Every set of a tug and its dolly, 100 a year, is coupled by one vertical pin that an actuator lifts by 50 mm and that must find its hole when the drawbar is a few millimetres off. Measured up from the underside of the clevis, the lower jaw fills 0 to 20 mm and the upper jaw 56 to 94 mm, both with 20 mm holes, and the drawbar's eye bears on the pin near 40 mm with a 20.5 mm waist and up to 1,400 N. With the pin down, the actuator's 20 mm rod has its 6.2 mm cross hole at 122 mm and ends 10 mm below that; it pushes or pulls with 200 N, and above the jaws a radius of 24 mm around the axis is free, up to the actuator's housing at 189 mm.

For 1,400 N the pin is a short beam between the jaws. Its moment is 1,400 x 20.5 x 15.5/36 = 12.4 N m, or 16 MPa in a 19.9 mm shank. Turned 42CrMo4 is chosen for wear and rough coupling rather than for this stress.

The tip narrows to 12 mm over 6 mm of length, so it enters a 20 mm hole up to 4 mm off centre and pulls the eye into line. When down, 7 mm of full shank still sits in the lower jaw. After the 50 mm lift the tip is 1 mm above the throat.

The 30 mm head has a 20.5 mm socket for the rod and a 6 mm cross hole for a spring pin. Its underside stops 3 mm above the clevis, so the actuator's end position isn't set by a collision.

The model, in FreeCAD:

```python
"""Coupling pin, lowered. z is measured from the floor; the underside of the clevis lies at z = 56."""

import FreeCAD as App
import Part
from FreeCAD import Vector

AFT = Vector(0, 1, 0)
DOWEL_D = 6
PIN_D = 20
PIN_TIP_D, PIN_TAPER_Z = 12, (63, 69)
PIN_HEAD_D, PIN_HEAD_Z, ROD_EYE_Z = 30, (153, 190), 178  # the end switch stops the head 3 above the clevis
PIN_HEAD_CHAMFER = 0.5

ROD_SOCKET_D, ROD_SOCKET_Z = 20.5, ROD_EYE_Z - 12
COUPLING_PIN = [
    (0, PIN_TAPER_Z[0]),
    (PIN_TIP_D / 2, PIN_TAPER_Z[0]),
    (PIN_D / 2 - 0.05, PIN_TAPER_Z[1]),
    (PIN_D / 2 - 0.05, PIN_HEAD_Z[0]),
    (PIN_HEAD_D / 2 - PIN_HEAD_CHAMFER, PIN_HEAD_Z[0]),
    (PIN_HEAD_D / 2, PIN_HEAD_Z[0] + PIN_HEAD_CHAMFER),
    (PIN_HEAD_D / 2, PIN_HEAD_Z[1] - PIN_HEAD_CHAMFER),
    (PIN_HEAD_D / 2 - PIN_HEAD_CHAMFER, PIN_HEAD_Z[1]),
    (ROD_SOCKET_D / 2, PIN_HEAD_Z[1]),
    (ROD_SOCKET_D / 2, ROD_SOCKET_Z),
    (0, ROD_SOCKET_Z),
]

points = [Vector(r, 0, z) for r, z in COUPLING_PIN]
profile = Part.Face(Part.makePolygon(points + points[:1]))
pin = profile.revolve(Vector(0, 0, 0), Vector(0, 0, 1), 360)

# the dowel hole goes through both walls of the socket
dowel_hole = Part.makeCylinder(DOWEL_D / 2, 2 * PIN_HEAD_D, Vector(0, -PIN_HEAD_D, ROD_EYE_Z), AFT)

result = pin.cut(dowel_hole)
Part.show(result)
```
